This is the motor-side half of a tow tractor's axle gear case; it runs in oil and mates with a cover on a flat joint. Depths count from that joint. On the axle's centre sits a 32008 bearing (68 mm outside, 19 wide) from depth 62, with up to 0.8 of shims behind it. 6305 bearings (62 outside, 17 wide) sit at the same depth, 116.25 and 209.25 away in one line. A gear 156 across turns on the middle one at depths 33 to 57; on the axle, one 195 across ends at the joint. At depth 90 an axle tube mates on the axle's centre, with a 56 pilot and six M10 screws on 94, and the motor on the last centre, with a 47 pilot and four M8 on 164. A 25 x 47 x 7 shaft seal sits in the same 47 bore, between bearing and motor, and thread locker seals the screws that enter the oil room. The tube brings up to 1.3 kN m of bending. As fitted, the line of centres rises 33 degrees from the axle toward the motor. Nothing may reach more than 130 below the axle. 100 a year.

Three bearing seats, two flanges and an oil room in one stiff piece suit a casting, and 100 a year suit sand. I use cast iron. The inside widens toward the joint and the outside narrows away from it, by 2 degrees, so the pattern draws in one direction.

The outline wraps two circles, 112 mm in radius round the axle and 98 round the input. The small end is set by the motor's screws, the large one by the axle's gearing.

The rim is 8 mm thick. The back wall is 15, because the axle tube's bending enters there. Six screws on 94 mm share 1.3 kN m with at most about 9 kN each. The wall is to be tested under that load. Bosses rise to 90 for the flanges.

Nine ears take M8 screws round the joint, and two 8 mm dowels fix the halves before the bearing seats are bored.

The model, in CadQuery:

```python
"""Gear case.

The origin is the axle's centre at the joint, z is the depth, and x runs toward the motor's centre.
As fitted, x rises by 33 degrees and +y is the upper side.
"""

import math
import cadquery as cq

SIDES = (1, -1)  # upper and lower flank
TAPER, BALL = (40, 68, 19), (25, 62, 17)  # bearings 32008 and 6305
CUP_SEAT, RING_SEAT = TAPER[1] - 0.04, BALL[1] - 0.01  # P7 and K7
PINION_TEETH, WHEEL_TEETH, FIRST_MODULE, FINAL_MODULE = 17, 76, 2, 2.5
END_FLOAT = 0.3
SHIM = 0.5
LAY_X = FINAL_MODULE * (PINION_TEETH + WHEEL_TEETH) / 2
INPUT_X = LAY_X + FIRST_MODULE * (PINION_TEETH + WHEEL_TEETH) / 2
CASE_R, CASE_WALL, CASE_ROOM, CASE_BACK, CASE_H, DRAFT = (112, 98), 8, 62, 78, 90, 2
EAR_OUT = 9
EAR_H = 20
TUBE_PCD = 94
TUBE_PILOT = 56
MOTOR_PCD = 164
MOTOR_PILOT = 47


def polar(r, angle, x=0):
    return x + r * math.cos(math.radians(angle)), r * math.sin(math.radians(angle))


def bolt_circle(d, count, start=0, x=0):
    return [polar(d / 2, start + 360 * k / count, x) for k in range(count)]


def case_flank(along, side):
    return along * INPUT_X, side * (CASE_R[0] + along * (CASE_R[1] - CASE_R[0]) + EAR_OUT)


CASE_EARS = ([polar(CASE_R[0] + EAR_OUT, a) for a in (90, 150, 210, 270)] + [(INPUT_X + CASE_R[1] + EAR_OUT, 0)]
             + [case_flank(along, s) for along in (0.5, 0.9) for s in SIDES])
CASE_DOWELS = [polar(CASE_R[0] + EAR_OUT, 180), case_flank(0.25, 1)]


def case_outline(inset):
    angle = math.degrees(math.acos((CASE_R[0] - CASE_R[1]) / INPUT_X))
    big = [polar(CASE_R[0] - inset, a) for a in (angle, 180, -angle)]
    small = [polar(CASE_R[1] - inset, a, INPUT_X) for a in (-angle, 0, angle)]
    return (
        cq.Workplane("XY")
        .moveTo(*big[0])
        .threePointArc(big[1], big[2])
        .lineTo(*small[0])
        .threePointArc(small[1], small[2])
        .close()
    )


def case_casting():
    """One half as cast."""
    lean = math.tan(math.radians(DRAFT))
    ear = (
        cq.Sketch()
        .polygon([(-16, -22), (12, -10), (12, 10), (-16, 22), (-16, -22)])
        .vertices(">X")
        .fillet(10)
        .reset()
    )
    pads = [(*p, 9) for p in bolt_circle(MOTOR_PCD, 4, 45, INPUT_X)]

    casting = case_outline(0).extrude(CASE_BACK, taper=DRAFT)
    for x, y, r in [(0, 0, 60), (LAY_X, 0, 41), (INPUT_X, 0, 42), *pads]:
        boss = (
            cq.Workplane("XY", origin=(x, y, CASE_BACK))
            .circle(r + (CASE_H - CASE_BACK) * lean)
            .extrude(CASE_H - CASE_BACK, taper=DRAFT)
        )
        casting = casting.union(boss)
    # the feet of the bosses, not the rim of the back
    casting = (
        casting.faces("|Z").faces(">Z[-2]")
        .edges("%CIRCLE")
        .filter(lambda edge: edge.radius() < 70)
        .fillet(3)
    )

    for x, y in CASE_EARS + CASE_DOWELS:
        away = math.degrees(math.atan2(y, x - min(max(x, 0), INPUT_X)))
        place = cq.Location((x, y, 0), (0, 0, 1), away)
        casting = casting.union(cq.Workplane("XY").placeSketch(ear.moved(place)).extrude(EAR_H, taper=DRAFT))
    return casting.cut(case_room())


def case_room():
    """The hollow of one half."""
    return case_outline(CASE_WALL).extrude(CASE_ROOM + 1, taper=DRAFT).faces(">Z").edges().fillet(4)


def case_bores():
    """(x, diameter, depth from the joint)"""
    seat = CASE_ROOM + BALL[2] + END_FLOAT / 2
    return [(0, CUP_SEAT, CASE_ROOM + TAPER[2] + SHIM), (0, TUBE_PILOT, CASE_H), (LAY_X, RING_SEAT, seat), (LAY_X, 44, seat + 2),
            (INPUT_X, RING_SEAT, seat), (INPUT_X, MOTOR_PILOT, CASE_H)]


DOWEL = (8, 20)

case = case_casting()
for x, d, depth in case_bores():
    case = case.cut(cq.Workplane("XY").center(x, 0).circle(d / 2).extrude(depth))

case = (
    case.copyWorkplane(cq.Workplane("XY", origin=(0, 0, EAR_H)))
    .pushPoints(CASE_EARS)
    .hole(8, EAR_H)
    .copyWorkplane(cq.Workplane("XY", origin=(0, 0, 11)))
    .pushPoints(CASE_DOWELS)
    .hole(DOWEL[0], 11)
    .copyWorkplane(cq.Workplane("XY", origin=(0, 0, CASE_H)))
    .pushPoints(bolt_circle(TUBE_PCD, 6, 30))
    .hole(10, CASE_H - CASE_ROOM)
    .pushPoints(bolt_circle(MOTOR_PCD, 4, 45, INPUT_X))
    .hole(8, 16)
)

result = case
```
